On a small coil-over damper, a stiff main spring and a soft helper spring work in line. We need the piece between them. It slides on the damper's body, dry, for the robot's whole life.

- Damper body: 15 mm diameter. As the robot stands, it ends 10 mm beyond the main spring's end.
- Main spring: 30 mm outside, 4 mm wire, ground end.
- Helper spring: 21.2 mm outside, 1.4 mm wire, 42 mm free length.
- Beyond the helper, a flat seat 21.2 mm across is fixed to the damper's rod.

With the robot standing on its wheels, the main spring's end must be held 26 mm from that seat, and the helper must no longer take part. When the wheels hang, the helper has to push the piece back so that both springs stay seated. At full bump the main spring is 14.5 mm shorter than as the robot stands, and presses with about 700 N. Water and grit from mopped floors get in. 4,000 a year.

The helper must drop out under load, so the divider needs a solid path past it. I give it a sleeve inside the helper: once the robot stands, the sleeve's end meets the rod's seat and carries the main spring directly.

Acetal slides on steel without grease and takes up little water; injection moulding forms the whole shape.

- **Flange:** 30 mm across and 3 mm thick, as wide as the main spring.
- **Sleeve:** 23 mm long, which with the flange makes the 26 mm. It is 17.7 mm across at the root and 17.3 mm at the tip, inside the helper's 18.4 mm. Coils of this size vary by about 0.3 mm in diameter, and grit gets in: with only 0.3 mm of play, the helper could jam on the sleeve and fail to push the piece back. The 0.7 mm at the root leaves 0.4 mm even in a tight coil. The sleeve's tip has about 54 mm² of area, so 700 N gives 13 MPa. Acetal bears that easily.
- **Spigot:** 5 mm long and up to 21 mm across, to centre the main spring's 22 mm inside.
- **Bore:** 15.2 mm at its narrow end, the sleeve's tip, which stays beyond the end of the damper body. As the robot stands, the play on the body is 0.5 mm at the body's end and 0.8 mm at the spigot's mouth. At full bump the body's end comes within 1.5 mm of the tip, and the play there is 0.2 mm. The main spring's ground end keeps the flange square.

Spigot, sleeve and bore all taper slightly, so the piece leaves a mould that parts at the flange.

CAD program (CadQuery, mm):

```python
"""Spring divider. It slides on the damper's body: a spigot in the spring, a flange, and a sleeve in the helper spring, all with draft."""

import cadquery as cq

DAMPER_L = 106
EYE_NECK = 16
COLLAR = (30, 3)
DAMPER_BODY = (15, 55)
SPRING_D = 30
SPRING_WIRE = 4
SPRING_L = 42
HELPER_D = 21.2
HELPER_WIRE = 1.4
DIVIDER_T, DIVIDER_SPIGOT = 3, 5  # the divider between them; under the robot's weight its sleeve bears on the rod's seat
SPRING_SEAT = EYE_NECK + COLLAR[1]
HELPER_SEAT = SPRING_SEAT + SPRING_L + DIVIDER_T
HELPER_L = DAMPER_L - SPRING_SEAT - HELPER_SEAT

bore, spigot, sleeve, tip = DAMPER_BODY[0] / 2 + 0.1, SPRING_D / 2 - SPRING_WIRE - 0.5, HELPER_D / 2 - HELPER_WIRE - 0.35, DIVIDER_T + HELPER_L
flange = SPRING_D / 2 - 0.1

result = (
    cq.Workplane("XZ")
    .polyline([(bore + 0.3, -DIVIDER_SPIGOT), (spigot - 0.5, -DIVIDER_SPIGOT), (spigot, 0), (SPRING_D / 2, 0), (flange, DIVIDER_T),
               (sleeve, DIVIDER_T), (sleeve - 0.2, tip), (bore, tip)])
    .close()
    .revolve(360, (0, 0, 0), (0, 1, 0))
    .edges("%CIRCLE").filter(lambda e: abs(e.radius() - spigot) < 0.01).fillet(0.4)
    .edges("%CIRCLE").filter(lambda e: abs(e.radius() - flange) < 0.01).fillet(1)
)
```
